This part joins the tools of a tomato-picking hand to its wrist. Datum is the wrist axis: x forward, y left, z up, in mm.

- Wrist: servo horn face at y = −26.5, four M2.5 threads on a 14 circle. Pivot screw, 4 diameter, from y = 26 to 32. The arm's nose between them has a 20 radius.
- Cup servo, 40 × 20: output down at (59, −15), its ears bearing upward at z = −8.5. A second cup gear turns on a 4 mm shoulder screw at (59, 15), its top at z = −25; the screw's M3 thread goes into an insert, 4 across and 6 long. Both gears are 33 across and 5.5 thick, and the cups' 7 mm arms turn under them.
- Scissors servo, 40 × 20: output up at (55, −10), ears at z = 69.5. It is geared to the moving blade, which pivots at (83, 0) on a like screw and insert. The fixed blade rests at z = 80 and points 18° to the right of forward; it has two M2.5 threads on a 14 circle, square to its length.
- Camera: 22 square, facing forward from x = 40, z = 30, with two M2.5 threads in its back at y = ±7.
- Fruit: 80 sphere centred at (116, 0, −5), 300 g.
- Cutting force: 40 N, 30 from the pivot.
- Damp, plant sap. Five a year.

Two servos, two gear pairs, a camera and a wrist have to keep their places relative to each other. Printing the frame in one piece of PA12 does this without joints, and at five a year no mould would pay.

Two 5 mm cheeks stand 53 mm apart and take the wrist's horn on one side and its pivot on the other. Between them lie an 8 mm shelf for the cup servo and a 7 mm shelf for the scissors servo. Each pocket is 0.6 mm over the servo's body. The ear screws cut their own threads in 2.3 mm holes.

A neck runs forward from the upper shelf to a 5.5 mm seat for the fixed blade, 22 mm across round the pivot. A wall between the shelves carries the camera and has two holes for leads.

The lower shelf starts 1.2 mm clear of the arm's nose. Its front is hollowed to a sphere 0.5 mm outside the largest fruit, so the tomato can sit close to the wrist.

CAD program (CadQuery, mm):

```python
"""Hand frame."""

import math
import cadquery as cq

CLEAR = {2.5: 2.9, 3: 3.4, 4: 4.5, 5: 5.5, 6: 6.6}
PILOT = 2.3  # for 2.9 thread-forming screws in nylon
PIVOT_D = 4
STANDARD = dict(near=10, far=30, w=20, top=7.5, low=29, ear=7, ear_t=2.5, hole_in=4.5, hole_y=5, hole=3.4, horn=14, horn_t=3, horn_d=21, pcd=14, m=2.5, spline=6)
YOKE_NOSE_R = 20
HAND_GAP, HAND_CHEEK = 53, 5
GEAR_M = 1.5
GEAR_TEETH = 20
GEAR_T = 5.5
GEAR_CENTRES = GEAR_M * GEAR_TEETH
CUP_PIVOT_X = 59
CUP_GEAR_Z = -25
CUP_X = 118.5
CUP_Z = -25
CUP_D = 74
CUP_WALL = 2.6
CUP_TILT = 8
BLADE_X = 83
SHEAR_Z = 83
BLADE_T = 3
BLADE_ROOT = 11
FIXED_BLADE_ANGLE = -18
FRUIT_D = 80  # the largest that it picks, 300 g
SNIP_SERVO_Y, ANVIL_T, SNIP_PIN_L, CUP_PIN_L = -10, 5.5, 16, 6
WAVE_GAP = 0.7  # for a wave washer between the moving blade's gear and its screw's head; set by sinking that screw's insert to a gauge
SNIP_SERVO_X = BLADE_X - math.sqrt(GEAR_CENTRES**2 - SNIP_SERVO_Y**2)
EYE_X, EYE_Z, EYE_SCREW_Y = 40, 30, 7


def polar(r, angle):
    return (r * math.cos(math.radians(angle)), r * math.sin(math.radians(angle)))


def ring(pcd, count=4, start=45):
    return [polar(pcd / 2, start + 360 * k / count) for k in range(count)]


def block(xs, ys, zs):
    return cq.Workplane(origin=(xs[0], ys[0], zs[0])).box(xs[1] - xs[0], ys[1] - ys[0], zs[1] - zs[0], centered=False)


def section(points):
    """A closed outline; a third number is a chamfer, or a radius if negative."""
    sketch = cq.Sketch().polygon([p[:2] for p in points] + [points[0][:2]])
    for x, y, size in (p for p in points if len(p) == 3):
        corner = sketch.reset().vertices(cq.selectors.NearestToPointSelector((x, y, 0)))
        sketch = corner.chamfer(size) if size > 0 else corner.fillet(-size)
    return sketch.reset()


def ears(servo):
    return [(x, y) for x in (servo["near"] + servo["hole_in"], -servo["far"] - servo["hole_in"]) for y in (-servo["hole_y"], servo["hole_y"])]


def servo_pocket(seat, depth):
    """Room and screw holes under the ears of a standard servo whose ears lie on the seat."""
    s = STANDARD
    under = cq.Workplane(seat).workplane(offset=-s["ear_t"])
    room = under.pushPoints([((s["near"] - s["far"]) / 2, 0)]).rect(s["near"] + s["far"] + 0.6, s["w"] + 0.6).extrude(-depth)
    screws = cq.Workplane(seat).workplane(offset=-s["ear_t"]).pushPoints(ears(s)).circle(PILOT / 2).extrude(-9)
    return room.union(screws)


CUP_SEAT = cq.Plane(origin=(CUP_PIVOT_X, -GEAR_CENTRES / 2, CUP_GEAR_Z + STANDARD["horn"]), xDir=(1, 0, 0), normal=(0, 0, -1))
SNIP_SEAT = cq.Plane(origin=(SNIP_SERVO_X, SNIP_SERVO_Y, SHEAR_Z + BLADE_T - STANDARD["horn"]), xDir=(0, -1, 0), normal=(0, 0, 1))
ANVIL_Z = SHEAR_Z - BLADE_T
SNIP_PIN_Z, CUP_PIN_Z = SHEAR_Z + BLADE_T + GEAR_T + WAVE_GAP - SNIP_PIN_L, CUP_GEAR_Z - GEAR_T - 0.2 + CUP_PIN_L
BLADE_HOLES = ring(STANDARD["pcd"], 2, 90 + FIXED_BLADE_ANGLE)
CUP_RIM = cq.Location((CUP_X, 0, CUP_Z), (0, 1, 0), -CUP_TILT)
FRUIT_SPOT = (CUP_RIM * cq.Location((0, 0, math.sqrt((FRUIT_D / 2) ** 2 - (CUP_D / 2 - CUP_WALL) ** 2)))).toTuple()[0]
HAND_CHEEK_OUTLINE = [(-14, -10, -8), (10, -22), (16, -46, -5), (72, -48, -5), (72, -39), (40, -39), (40, -22), (72, -22), (72, -3), (52, 4), (40, 12), (40, 58), (70, 60), (70, 80, -3), (22, 80, -3),
                      (22, 60), (29, 54), (29, 22, -8), (8, 14), (-14, 12, -8)]
HAND_WINDOW = [(26, -38, -3), (34, -38, -2), (34, -14, -2), (22, -14, -3)]


def make_hand_frame():
    s, inner = STANDARD, HAND_GAP / 2
    low, high = CUP_SEAT.origin.z + s["ear_t"], SNIP_SEAT.origin.z - s["ear_t"]

    window = cq.Workplane("XZ", origin=(0, -inner, 0)).placeSketch(section(HAND_WINDOW)).extrude(2 * HAND_CHEEK, both=True)
    cheek = cq.Workplane("XZ", origin=(0, -inner, 0)).placeSketch(section(HAND_CHEEK_OUTLINE)).extrude(HAND_CHEEK).cut(window)
    frame = cheek.union(cheek.mirror("XZ"))

    frame = (
        frame
        .union(block((YOKE_NOSE_R + 1.2, CUP_PIVOT_X + 19), (-inner - 1, inner + 1), (low, low + 8)))  # shelf of the cup servo
        .cut(cq.Workplane(origin=FRUIT_SPOT).sphere(FRUIT_D / 2 + 0.5))
        .union(block((24, 70), (-inner - 1, inner + 1), (high - 7, high)))  # shelf of the scissors servo
        .union(block((EYE_X - 6, EYE_X), (-inner - 1, inner + 1), (EYE_Z - 11, high - 6)))  # wall of the camera
        .union(block((SNIP_SERVO_X + 12, BLADE_X - 10), (-10, 10), (high - 7, ANVIL_Z)))
        .union(block((SNIP_SERVO_X + 12, BLADE_X), (-10, 10), (ANVIL_Z - ANVIL_T, ANVIL_Z)))
    )

    anvil = (BLADE_X, 0, ANVIL_Z)
    frame = (
        frame
        .union(cq.Workplane(origin=anvil).circle(BLADE_ROOT).extrude(-ANVIL_T))
        .union(cq.Workplane(origin=anvil).circle(8 / 2).extrude(-12))
        .union(cq.Workplane(origin=(CUP_PIVOT_X, GEAR_CENTRES / 2, low)).circle(20 / 2).extrude(CUP_PIN_Z - low))
        .cut(servo_pocket(CUP_SEAT, 9))
        .cut(servo_pocket(SNIP_SEAT, 8))
        .cut(block((SNIP_SERVO_X - 10.5, SNIP_SERVO_X + 10.5), (-inner - 2, inner + 2), (high, SHEAR_Z)))  # room for its ears
        .cut(cq.Workplane(origin=anvil).circle(5 / 2).extrude(SNIP_PIN_Z - ANVIL_Z))
        .cut(cq.Workplane(origin=anvil).circle(4 / 2).extrude(-12))
        .cut(cq.Workplane(origin=anvil).pushPoints(BLADE_HOLES).circle(CLEAR[2.5] / 2).extrude(-ANVIL_T))
        .cut(cq.Workplane(origin=(CUP_PIVOT_X, GEAR_CENTRES / 2, CUP_PIN_Z)).circle(4 / 2).extrude(10))
    )

    eye = (EYE_X, 0, EYE_Z)
    return (
        frame
        .cut(cq.Workplane("YZ", origin=eye).pushPoints([(-EYE_SCREW_Y, 0), (EYE_SCREW_Y, 0)]).circle(CLEAR[2.5] / 2).extrude(-6))
        .cut(cq.Workplane("YZ", origin=eye).pushPoints([(0, 0), (0, 20)]).circle(7 / 2).extrude(-6))  # leads
        .cut(cq.Workplane("XZ", origin=(0, -inner, 0)).pushPoints(ring(s["pcd"])).circle(CLEAR[2.5] / 2).extrude(HAND_CHEEK))
        .cut(cq.Workplane("XZ", origin=(0, inner, 0)).circle((PIVOT_D + 0.2) / 2).extrude(-HAND_CHEEK))
    )


result = make_hand_frame()
```
